A drone's rotor module plugs onto its tubular spine, and this part makes the joint: it must centre the spine's end, grip it, stop it turning and let go again for transport. The spine ends in a turned journal 76 mm across and 14 mm long, behind which an 80 mm collar stops against the part. The journal has a 4.5 mm keying hole 10 mm from its tip, 45° above the horizontal. With the spine's axis as datum, the module's two side plates have their inner faces 41 mm to each side and offer 4.5 mm holes 33 and 61 mm below the axis; their top edges lie at least 25 mm below it here. The part also carries the canopy, whose inner skin lies 38 mm to each side at 71 mm above the axis. A saddle clamps the spine to the same side plates 259 mm further in, so that the two together take the bending. A 4 g landing puts about 1.6 kN across the joint. We need 120 a year.

The journal has to slide in by hand and then sit without play, so I make a slit ring. Its bore is 76.1 mm with a lead of 0.8 mm, and an M4 screw across the 3.2 mm slit closes it. A second M4 screw, in a boss at 45°, enters the keying hole and fixes the angle.

The ring is milled from 8 mm 6061 plate. The landing load spread over the seat is 1,600 / (76 × 7.2) = 3 MPa, so the thickness follows from the M4 threads in its edges. Two stems run down to the side plates, each with two threads 10 mm deep and a window between them to save mass.

The two lugs beside the slit carry on upward and turn out as arms to 38 mm, where the canopy's screws find their threads. One piece thus holds spine, walls and skin. All the edge holes are made in a jig.

The part in build123d (millimetres):

```python
"""Spine ring. A slit ring that pinches the spine's turned end; its two arms carry the canopy.

The origin lies on the spine's axis, in the middle of the plate. Heights, named Z, are drawn along y; the spine comes in from -z."""

import math
from build123d import *

PLATE_T = 8  # the ring's thickness
RING_Y = 226
JOURNAL_D = 76
LOCK_ANGLE, LOCK_R = 45, 48  # a screw that keys the spine to each module
FRAME_X = 41
STEM_SCREW_Z = (-61, -33)
CANOPY_WALL = 1
CANOPY_SEATS = [(76, -189, -30), (39, RING_Y, 71)]
PITCH = {3: 0.5, 4: 0.7, 5: 0.8, 6: 1}
CLEAR = {3: 3.4, 4: 4.5, 5: 5.5}
RIGHT = (1, 0, 0)
LEFT = (-1, 0, 0)
FROM_BASE = (Align.CENTER, Align.CENTER, Align.MIN)


def polar(r, angle, origin=(0, 0)):
    return origin[0] + r * math.cos(math.radians(angle)), origin[1] + r * math.sin(math.radians(angle))


def both_sides(points):
    """The closed outline whose right half is given."""
    return [*points, *[(-x, y) for x, y in reversed(points) if x]]


def outline(points, radius=0, plane=Plane.XY):
    with BuildSketch(plane) as sketch:
        Polygon(*points, align=None)
        if radius:
            fillet(sketch.vertices(), radius)
    return sketch.sketch


def hollow_corners(sketch):
    """The corners of a sketch that a cutter leaves round."""
    found = []
    for face in sketch.faces():
        ends = [(edge @ t, (edge % t) * (1 - 2 * t)) for edge in face.edges() for t in (0, 1)]
        for vertex in face.vertices():
            between = sum((way for point, way in ends if (point - vertex.center()).length < 0.001), Vector())
            if between.length > 0.2 and not face.is_inside(vertex.center() + between.normalized() * 0.05):
                found.append(vertex)
    return found


def drill(at, along, d, depth, kind="plain", blind=False, lead=0):
    """A hole from at, with a chamfer of lead at its mouth. kind: plain, flat (flat floor), ream, bore, tap or sink (for a countersunk screw)."""
    r, profile = d / 2, [(0, -1), (d / 2 + lead, -1)]
    if lead:
        profile += [(r + lead, 0), (r, lead)]
    profile.append((r, depth + (0 if blind or kind in ("flat", "bore") else 0.8)))
    if blind and kind == "tap":
        r, depth = (d - PITCH[d]) / 2, depth + 2 * PITCH[d]
        profile += [(r, profile[-1][1]), (r, depth)]
    profile.append((0, profile[-1][1] + (0.6 * r if blind else 0)))
    place = Plane(at, z_dir=along)
    revolve(outline(profile, plane=Plane(at, x_dir=place.x_dir, z_dir=-place.y_dir)), Axis(at, along), mode=Mode.SUBTRACT)


def inward(way):
    return -way[0], -way[1], 0


def stem_windows():
    """Between the screws of each stem."""
    with Locations(*[(side * (FRAME_X - 10), sum(STEM_SCREW_Z) / 2) for side in (1, -1)]):
        RectangleRounded(13, 17, 3.2, mode=Mode.SUBTRACT)


def stem_screws():
    for side in (1, -1):
        for z in STEM_SCREW_Z:
            drill((side * FRAME_X, z, 0), (-side, 0, 0), 4, 10, "tap", blind=True)


PINCH_Z, PINCH_X, SLIT, RING_LEAD = 53, 11, 3.2, 0.8

x, _, z = CANOPY_SEATS[1]
x, r = x - CANOPY_WALL, (JOURNAL_D + 0.1) / 2
with BuildPart() as ring:
    with BuildSketch() as section:
        Polygon(*both_sides([(0, -44), (14, -46), (26, -67), (FRAME_X, -67), (FRAME_X, 0), (PINCH_X, 0), (PINCH_X, z - 4), (x, z - 4), (x, z + 4)]), align=None)
        Circle(r + 5)
        Rectangle(LOCK_R, 10, rotation=LOCK_ANGLE, align=(Align.MIN, Align.CENTER))
        fillet(hollow_corners(section), 1.6)
        Circle(r, mode=Mode.SUBTRACT)
        Rectangle(SLIT, 2 * z, align=(Align.CENTER, Align.MIN), mode=Mode.SUBTRACT)
        stem_windows()
    extrude(amount=PLATE_T / 2, both=True)
    with Locations((0, 0, -PLATE_T / 2)):
        Cone(r + RING_LEAD, r, RING_LEAD, align=FROM_BASE, mode=Mode.SUBTRACT)
    stem_screws()
    drill((PINCH_X, PINCH_Z, 0), LEFT, CLEAR[4], PINCH_X - SLIT / 2)
    drill((-PINCH_X, PINCH_Z, 0), RIGHT, 4, PINCH_X - SLIT / 2, "tap")
    drill((*polar(LOCK_R, LOCK_ANGLE), 0), inward(polar(1, LOCK_ANGLE)), 4, LOCK_R - r, "tap")
    for side in (1, -1):
        drill((side * x, z, 0), (-side, 0, 0), 4, 10, "tap", blind=True)

result = ring.part
```
